- Holds the tail boom of a small vertical-take-off aircraft in its foam body, and lets the boom come out for service.
- Datum: the boom's front end, on its axis; distances run aft.
- Boom: tube 18 mm outside, 16 inside. It must stop at the datum.
- An M3 x 12 cap screw enters from below at 20 mm. Its 4 mm long thread sits inside the boom and starts 7.5 mm below the axis. Tightening it must take out the play.
- A plug 15.5 x 8.1 mm on the boom's leads has to come out with the boom.
- The body is two halves of moulded EPP bead foam that meet on the vertical middle plane. The socket is glued into both. Outside it measures 66 x 57 mm at 13 mm and 45 x 41 mm at 38 mm. The equipment bay ends 8 mm ahead of the datum.
- Loads: 20 N upward at 131 mm, and 5 N up or down at 355 mm.
- 300 a year.

The foam is the weak neighbour, so the socket has to spread the boom's load. With both loads upward, a 22 mm barrel, 46 mm long, carries 25 N and 3.9 N m about its middle. Lying loose, it would press on the foam with 25 / (22 x 46) + 6 x 3920 / (22 x 46²) = 0.53 MPa at its end, and EPP of 60 g/l yields at about 0.3 MPa. So the barrel must be glued in all round: the foam then pulls on one side as it pushes on the other, which halves the pressure to about 0.27 MPa. Glue peels off bare EPP, so the foam has to be primed for polyolefins first. A 44 x 34 mm flange, trapped between the body halves, stops it sliding or turning. Glued on both faces, it also takes a share of the moment, which is the margin. Foam of 30 g/l yields at about 0.15 MPa and would not hold, so the body has to be moulded at 60 g/l or more.

The bore is 18.3 mm, which lets the boom slide in. The screw then pulls the boom down onto the bottom of the bore and removes the play. Its head bears on an 8 mm boss that ends 15 mm below the axis, so a 12 mm screw reaches through the whole thread.

At the front a 4 mm thick lip with a 15 mm hole stops the boom. A 16 x 8.6 mm slot through the lip lets the plug follow the boom out. The mouth is flared for entry.

I print it in PA12 by laser sintering. Barrel, flange, cross boss and slotted lip come out as one piece without tooling, with a wall of 1.85 mm.

The part in OpenSCAD (millimetres):

```openscad
// Boom socket. Trapped between the fuselage halves; a screw from below draws the boom down into it
//
// x points left, y aft and z up, from the aircraft's origin; the boom's front end, on its axis, lies at (0, 180, 62).

$fn = 96;
eps = 0.01;

FIT = 0.3;  // play of the boom in its bore
BOOM_D = 18;
BOOM_Z = 62;
BOOM_Y = 180;
BOOM_LOCK_Y = 200;
BOOM_HOLE = 3.4;
XT60 = [15.5, 8.1];  // the rear rotor's plug comes out with the boom
SOCKET_D = 22;
SOCKET_Y = [176, 222];
SOCKET_FLANGE = [44, 34, 3];
SOCKET_BOSS = 15;
CHAMFER = 0.6;


// A cylinder or cone on the boom's axis, from y[0] to y[1].
module rod(y, d, end_d) {
    translate([0, y[0], BOOM_Z])
        rotate([-90, 0, 0])
            cylinder(h = y[1] - y[0], d1 = d, d2 = end_d);
}

// A block centred on the boom's axis, from y[0] to y[1].
module block(width, height, y) {
    translate([-width / 2, y[0], BOOM_Z - height / 2])
        cube([width, y[1] - y[0], height]);
}


difference() {
    union() {
        rod(SOCKET_Y, SOCKET_D, SOCKET_D);
        block(SOCKET_FLANGE[0], SOCKET_FLANGE[1], [BOOM_Y, BOOM_Y + SOCKET_FLANGE[2]]);
        translate([0, BOOM_LOCK_Y, BOOM_Z - SOCKET_BOSS])
            cylinder(h = SOCKET_BOSS, d = 8);
    }
    rod([BOOM_Y, SOCKET_Y[1] + eps], BOOM_D + FIT, BOOM_D + FIT);
    rod([SOCKET_Y[0] - eps, SOCKET_Y[1] + eps], 15, 15);
    block(XT60[0] + 0.5, XT60[1] + 0.5, [SOCKET_Y[0] - eps, BOOM_Y + eps]);
    rod([SOCKET_Y[1] - CHAMFER, SOCKET_Y[1] + eps], BOOM_D + FIT, BOOM_D + FIT + 2 * (CHAMFER + eps));
    translate([0, BOOM_LOCK_Y, 40])
        cylinder(h = BOOM_Z - 40, d = BOOM_HOLE);
}
```
